A 4 kg battery with a hard metal case is lowered by hand into a spray drone many times a day, and two runners, 27 mm either side of the centre line, must guide its front face (1,000 a year, in dust and spray). Each is fixed to the back of a 2 mm aluminium bulkhead by M3 screws 5 and 15 mm below the frame's mid-height; the bulkhead reaches only 20 mm above and below that height, has slots up to 20 mm high along its middle, and is held at rails 111 mm either side of the centre line; measured from the bulkhead's rear face, the seated battery's front lies at 13 mm and the inner face of the tray's front wall at 12 mm, with that wall's top edge 106 mm below mid-height. From 20 mm above mid-height the shoulder of a liquid tank overhangs the bulkhead by 6 mm. The case's lower edges are bevelled by 2.5 mm, and the tray's wall is 2 mm thick.

A metal case sliding on metal would scrape, so the runner is acetal, which is slippery and takes up little water. Its profile is a plain bar with one bevel and a step at the foot, sawn to shape and tapped in a jig.

It is 12.5 mm thick. That leaves the battery 0.5 mm of play, and puts the sliding face 0.5 mm proud of the tray's wall, so the case clears the wall's edge as long as the runner isn't pushed forward. The sliding face ends 1 mm above that edge, a tongue runs on to 10 mm below it, and the top ends 1 mm under the tank's shoulder, which makes the runner 135 mm long.

Its lower 96 mm lie below the bulkhead, which alone would hold them too softly. A push of 1 N at the foot, 105 mm below mid-height, would twist the 84 mm of bulkhead between runner and rail by about 0.003 rad if it were solid (40 x 2 mm, J = 107 mm⁴, G = 26 GPa), so a free foot would give at least 0.3 mm, and the slots make it softer still. At 9 N or less on each runner it would have given 3 mm, which uses up the 0.5 mm and the case's bevel, and the case would land on the wall's edge. So the foot has a tongue 9.8 mm thick that reaches 10 mm below that edge, in front of the tray's wall, and a countersunk M3 x 8 screw through the wall grips 6 mm deep in it, 5 mm below the edge. The screw draws the 0.2 mm gap between tongue and wall shut, which leaves 0.3 mm of play at the foot and the sliding face there 0.7 mm proud of the wall. A push then moves foot and wall together, and the case stays clear of the edge.

The tray's designer is asked for two 3.4 mm holes in that wall, 27 mm either side of the centre line and 5 mm below its edge, countersunk to 6.7 mm on the battery's side. Their screws go in from inside the empty tray with an angled key, and those in the bulkhead are tightened after them, so that the countersunk heads can centre.

The top slopes back at 60° to the horizontal over nearly 22 mm of height. A battery that comes down too far forward is pushed back into line by its own weight.

Width is 15 mm. Two M3 threads, 9 mm deep, hold it from the bulkhead side, and their drilled holes stop 2 mm short of the sliding face.

The part in CadQuery (millimetres):

```python
"""Battery runner. Its slope leads the pack past the tank's back and down inside the tray's front wall"""

import math
import cadquery as cq

PITCH = {2: 0.4, 3: 0.5, 4: 0.7, 5: 0.8, 16: 1.5}  # ISO metric
ARM_Z = 394
RAIL_H = 40
BULKHEAD_X = (-55, 89, 180.5)
BATTERY_X = 140
BATTERY_SIZE = (76, 160, 218)
BATTERY_PLAY = 0.5
TRAY_Z = 250
TRAY_BAND = 38
RUNNER_W = 15
RUNNER_LEAD = 60
RUNNER_SCREWS = (-15, -5)
RUNNER_TONGUE = (9.8, 10, 5)  # thickness; reach and screw below the edge of the tray's front wall


def tapped(body, mouth, points, size, thread, depth=None):
    """A tapped hole, drilled three pitches deeper than its thread."""
    return (
        body.copyWorkplane(mouth)
        .pushPoints(points)
        .cboreHole(size - PITCH[size], size, thread, depth or thread + 3 * PITCH[size])
    )


RUNNER_T = BATTERY_X - BATTERY_SIZE[0] / 2 - BATTERY_PLAY - BULKHEAD_X[1]
RUNNER_TOP, RUNNER_FOOT = RAIL_H / 2 - 1, TRAY_Z + TRAY_BAND + 1 - ARM_Z
RUNNER_SLOPE = RUNNER_T * math.tan(math.radians(RUNNER_LEAD))
TRAY_EDGE = TRAY_Z + TRAY_BAND - ARM_Z
RUNNER_TIP = TRAY_EDGE - RUNNER_TONGUE[1]

runner = (
    cq.Workplane("YZ")
    .polyline([
        (0, RUNNER_TIP), (RUNNER_TONGUE[0], RUNNER_TIP), (RUNNER_TONGUE[0], RUNNER_FOOT), (RUNNER_T, RUNNER_FOOT),
        (RUNNER_T, RUNNER_TOP - RUNNER_SLOPE), (0, RUNNER_TOP),
    ])
    .close()
    .extrude(RUNNER_W / 2, both=True)
)
runner = tapped(runner, cq.Workplane("XZ"), [(0, z) for z in RUNNER_SCREWS], 3, 9, 10.5)
runner = tapped(runner, cq.Workplane("ZX", origin=(0, RUNNER_TONGUE[0], 0)),
                [(TRAY_EDGE - RUNNER_TONGUE[2], 0)], 3, 7)  # ties the foot to the tray's wall

result = runner
```
